- Upright box between a drone's two battery packs. It ties chassis to deck and houses the flight electronics.
- Datum: chassis top (z 0), centreline, y aft. Room: y -69 to 108, z 0 to 93. Packs slide past at x ±16.3 and must not catch. Their rails at x ±30 stand 1.6 mm up from the chassis and hang 5.6 mm down from the deck.
- M3 screws from chassis and deck at x -4, y -60, 20 and 100.
- Inside: a 72 x 54 board on 64 x 46 holes, and three modules (58 x 30, 58 x 24, 24 x 18) with M2.5 threads in their backs. Together they give off about 12 W.
- A flat 1 mm plate closes the left side.
- Battery lock on the rear face: M3 at (±7, z 24.5) and (0, z 64.5), pulling 200 N when the packs surge. Its 4 mm ball plunger reaches 2.9 mm into this face at (0, z 54).
- Leads pass top and bottom at y -25 and 55, and in front at z 44.5.
- 3,000 a year.

Heat, stiffness and many bosses in one thin box point to aluminium. Milling it would turn most of a 27 x 93 x 172 mm block to chips 3,000 times a year, so I die-cast an open tray in A380 and cut the threads, the front lead hole and the hole for the lock's plunger afterwards.

The floor is 1.5 mm and the walls are 2 mm at the rim. They thicken toward the floor with 2° of draft. The rear wall is 3 mm and grows to 5.2 at the lock's screws and to full lugs at the corners, because the packs pull there.

Lugs carry the screws to chassis and deck, and pockets from both ends core out the corner ones. The modules bear on small pads on the floor, which spreads their heat. Their screws are countersunk from outside, since a pack slides past 2.3 mm away.

The four lead ports at top and bottom have no bush, so leads would chafe on a sharp inner edge as the drone shakes. The die's cores meet at these edges and leave them sharp, so a cutter that reaches in through each port rounds them to 0.5 mm after casting, before the box is painted.

CAD program (build123d, mm):

```python
"""Spine: the box between the packs. x points left, y aft and z up. The chassis top, which is z 0 in the brief, lies at z 291 here."""

import math
from functools import cache
from build123d import *

CUT = Mode.SUBTRACT
X, Y, Z = Vector(1, 0, 0), Vector(0, 1, 0), Vector(0, 0, 1)
SIDES = (1, -1)
PITCH = {2: 0.4, 2.5: 0.45, 3: 0.5, 4: 0.7}  # metric coarse threads
CLEAR = {2: 2.4, 2.2: 2.6, 2.5: 2.9, 2.9: 3.4, 3: 3.4, 4: 4.5}  # clearance holes
DRAFT = 1
ROOT_R = 1.2
BUSH_D = 10  # the flanged bush in the front lead hole
PORT_R = 0.5  # on the inner edges of the other lead ports, which have no bush
FRAME_TOP = 288
SHELF_Z = 291
FRAME_WALL = 2.5
DECK_Z = 384
SPINE_X, SPINE_LID, SPINE_FLOOR, SPINE_Y, SPINE_PORTS, PORT_D = -14, 13, -12.5, (-66, 106), (-25, 55), 14
SPINE_WALL, SPINE_REAR, SPINE_RIB, LOCK_PAD, CAST_DRAFT = 2, 3, 4.6, 5.2, 2  # of the die casting, at its rim
SPINE_SCREWS, LID_ROWS, MODULE_PAD = (-60, 20, 100), (SHELF_Z + 4.5, DECK_Z - 12), 0.5  # a key reaches the lid's screws between the packs' rails
MODULES = {"radio": ((60, 362), (58, 30, 8)), "receiver": ((60, 332), (58, 24, 7)), "inertial": ((79, 307), (24, 18, 12))}
MODULE_EDGE = 6
FLIGHT_AT = (-8.5, -14, 337)
FLIGHT_HOLES = (64, 46)
PACK_Z = 335.5
LOCK_Y = 112.3
LOCK_CLICK_R = 9.5


def outline(points):
    """A sketch through (u, v) corners; (u, v, r) rounds that corner."""
    with BuildSketch() as sketch:
        Polygon(*[p[:2] for p in points], align=None)
        for u, v, r in (p for p in points if len(p) > 2 and p[2]):
            fillet(sketch.vertices().sort_by_distance((u, v, 0))[0], r)
    return sketch.sketch


def oblong(u0, u1, v0, v1, r=0):
    return [(u0, v0, r), (u1, v0, r), (u1, v1, r), (u0, v1, r)]


def corners(length, width):
    return [(a * length / 2, b * width / 2) for a in SIDES for b in SIDES]


def prism(points, start, end, plane=Plane.XY, mode=Mode.ADD):
    return extrude(plane.offset(start) * outline(points), amount=end - start, dir=plane.z_dir, mode=mode)


def spun(profile, plane=Plane.XY, mode=Mode.ADD):
    """Revolves (radius, height) corners about the plane's normal."""
    return revolve(plane * (Plane.XZ * outline(profile)), Axis(plane.origin, plane.z_dir), mode=mode)


def slope(depth, angle=DRAFT):
    return abs(depth) * math.tan(math.radians(angle))


def tapered(shape, start, end, plane=Plane.XY, mode=Mode.ADD, angle=DRAFT, r=0):
    """A drafted prism. It has its corners or its sketch at start, and narrows by the angle toward end, where r rounds its edge."""
    root, way = plane.offset(start), plane.z_dir * math.copysign(1, end - start)
    with BuildPart() as body:
        extrude(root * (outline(shape) if isinstance(shape, list) else shape), amount=abs(end - start), dir=way)
        draft([f for f in body.faces() if abs(f.normal_at().dot(way)) < 0.01], Plane(root.origin, z_dir=way), angle)
        if r:
            fillet(body.faces().sort_by(Axis(root.origin, way))[-1].edges(), r)
    return add(body.part, mode=mode)


def seat(at, up=Z, across=None):
    """The place of a screw's head, a board or a hole's mouth, which looks toward up."""
    return Plane(at, x_dir=across, z_dir=up).location


def rounds(seats, d, start, end, mode=Mode.ADD):
    """A cylinder at each seat, from start to end below it."""
    with Locations(*[s * Pos(0, 0, -(start + end) / 2) for s in seats]):
        Cylinder(d / 2, end - start, mode=mode)


def holes(seats, d, start, end):
    rounds(seats, d, start, end, CUT)


def cones(seats, d, start, end, mode=Mode.ADD, angle=DRAFT):
    """A drafted boss or bore at each seat: d across at start below it, and wider by the angle toward end."""
    for place in seats:
        spun([(0, -start), (d / 2, -start), (d / 2 + slope(end - start, angle), -end), (0, -end)], Plane(place), mode)


def tapped(seats, d, start, end):
    """Blind threads, drilled two pitches deeper."""
    holes(seats, d, start, end)
    holes(seats, d - PITCH[d], start, end + 2 * PITCH[d])


def at_z(points, z, up=Z):
    return [seat((x, y, z), up) for x, y in points]


def module_seats(size, wall=0):
    """Two screws come through the wall that a module lies on."""
    return at_z([(s * (size[0] / 2 - MODULE_EDGE), 0) for s in SIDES], -wall, -Z)


SPINE_FEET = at_z([(-4, y) for y in SPINE_SCREWS], FRAME_TOP - FRAME_WALL, -Z)
PORT_SEATS = at_z([(0, y) for y in SPINE_PORTS], SHELF_Z)
SPINE_HEADS = at_z([(-4, y) for y in SPINE_SCREWS], DECK_Z + 4)
LID_SEATS = [seat((-SPINE_X, y, z), X) for y in SPINE_SCREWS for z in LID_ROWS]
MODULE_AT = {name: seat((SPINE_FLOOR + MODULE_PAD, *at), X, Y) for name, (at, _) in MODULES.items()}
MODULE_SEATS = [MODULE_AT[name] * s for name, (_, size) in MODULES.items() for s in module_seats(size, SPINE_FLOOR + MODULE_PAD - SPINE_X)]
FLIGHT = seat(FLIGHT_AT, X, Y)
FLIGHT_SEATS = [FLIGHT * s for s in at_z(corners(*FLIGHT_HOLES), 1.6)]
DECK_PORTS = at_z([(0, y) for y in SPINE_PORTS], DECK_Z, -Z)
LOCK = seat((0, LOCK_Y, PACK_Z), Y, X)
LOCK_SEATS = at_z([(-7, 20), (7, 20), (0, -20)], -3)
PLUNGER_ROOM = LOCK * Pos(0, -LOCK_CLICK_R, SPINE_Y[1] - LOCK_Y)
SPINE_MOUTH = [seat((0, SPINE_Y[0], PACK_Z), -Y)]


def spine_ports(seats, mode=Mode.ADD):
    cones(seats, PORT_D, -SPINE_WALL - 1, 0, mode, 2 * CAST_DRAFT)


def spine_pockets(end, mode, grow=0):
    """They core out the corners' lugs from the front (0) or the rear (1)."""
    face, screw = SPINE_Y[end], SPINE_SCREWS[-end]
    for low, high in ((SHELF_Z + SPINE_WALL, LID_ROWS[0] + 0.5), (LID_ROWS[1] - 0.5, DECK_Z - SPINE_WALL)):
        pocket = oblong(SPINE_FLOOR + 0.5 - grow, SPINE_LID - SPINE_WALL + grow, low - grow, high + grow, 1.2)
        tapered(pocket, -face, -screw + math.copysign(2.8 - grow, screw - face), Plane.XZ, mode, 2 * CAST_DRAFT, 0.6)


@cache
def cast_spine():
    """The spine before its ports' inner edges are rounded, and its threads, its bush's seat and the plunger's hole are drilled."""
    (y0, y1), z0, z1, r = SPINE_Y, SHELF_Z, DECK_Z, SPINE_RIB / 2
    lug = lambda *span: tapered(oblong(*span, r - 0.1), SPINE_LID, SPINE_FLOOR, Plane.YZ, CUT, -CAST_DRAFT)
    with BuildPart() as room:
        tapered(oblong(y0 + SPINE_WALL, y1 - SPINE_REAR, z0 + SPINE_WALL, z1 - SPINE_WALL, 3.5), SPINE_LID, SPINE_FLOOR, Plane.YZ, angle=CAST_DRAFT, r=ROOT_R)
        for front, rear in ((y0 - r, SPINE_SCREWS[0] + r), (SPINE_SCREWS[1] - r, SPINE_SCREWS[1] + r), (SPINE_SCREWS[2] - r, y1 + r)):
            lug(front, rear, z0 - r, LID_ROWS[0] + r)
            lug(front, rear, LID_ROWS[1] - r, z1 + r)
        for z in ((LOCK * s).position.Z for s in LOCK_SEATS[1:]):
            lug(y1 - LOCK_PAD, y1 + r, z - r, z + r)
        cones(FLIGHT_SEATS, 5.4, 1.6, 6, CUT, 2 * CAST_DRAFT)
        rounds(MODULE_SEATS, 5.8, 0, SPINE_FLOOR + MODULE_PAD - SPINE_X, CUT)
    with BuildPart() as spine:
        prism(oblong(y0, y1, z0, z1), SPINE_X, SPINE_LID, Plane.YZ)
        add(room.part, mode=CUT)
        for end in range(2):
            spine_pockets(end, CUT)
        holes(MODULE_SEATS, CLEAR[2.5], 0, 3)
        for s in MODULE_SEATS:  # sunk, because the right pack slides past them
            spun([(0, 0), (2.85, 0), (0, -2.85)], Plane(s), CUT)
        spine_ports(PORT_SEATS + DECK_PORTS, CUT)
    return spine.part


@cache
def make_spine():
    with BuildPart() as spine:
        add(cast_spine())
        at_port = lambda p: SHELF_Z + 1 < p.Z < DECK_Z - 1 and any(math.hypot(p.X, p.Y - y) < PORT_D / 2 + 0.2 for y in SPINE_PORTS)
        fillet([edge for edge in spine.edges() if at_port(edge @ 0) and at_port(edge @ 1)], PORT_R)  # so that leads don't chafe
        holes(FLIGHT_SEATS, 2.5, 0, 8)
        tapped(LID_SEATS, 2.5, 1, 7.5)
        holes(SPINE_FEET, 3, 0, 15)
        tapped(SPINE_HEADS, 3, 4, 12)
        holes([LOCK * s for s in LOCK_SEATS], 3, 0, 11)
        holes(SPINE_MOUTH, BUSH_D, 0, 3)
        holes([PLUNGER_ROOM], 5, 0, 4)
    return spine.part


result = make_spine()
```
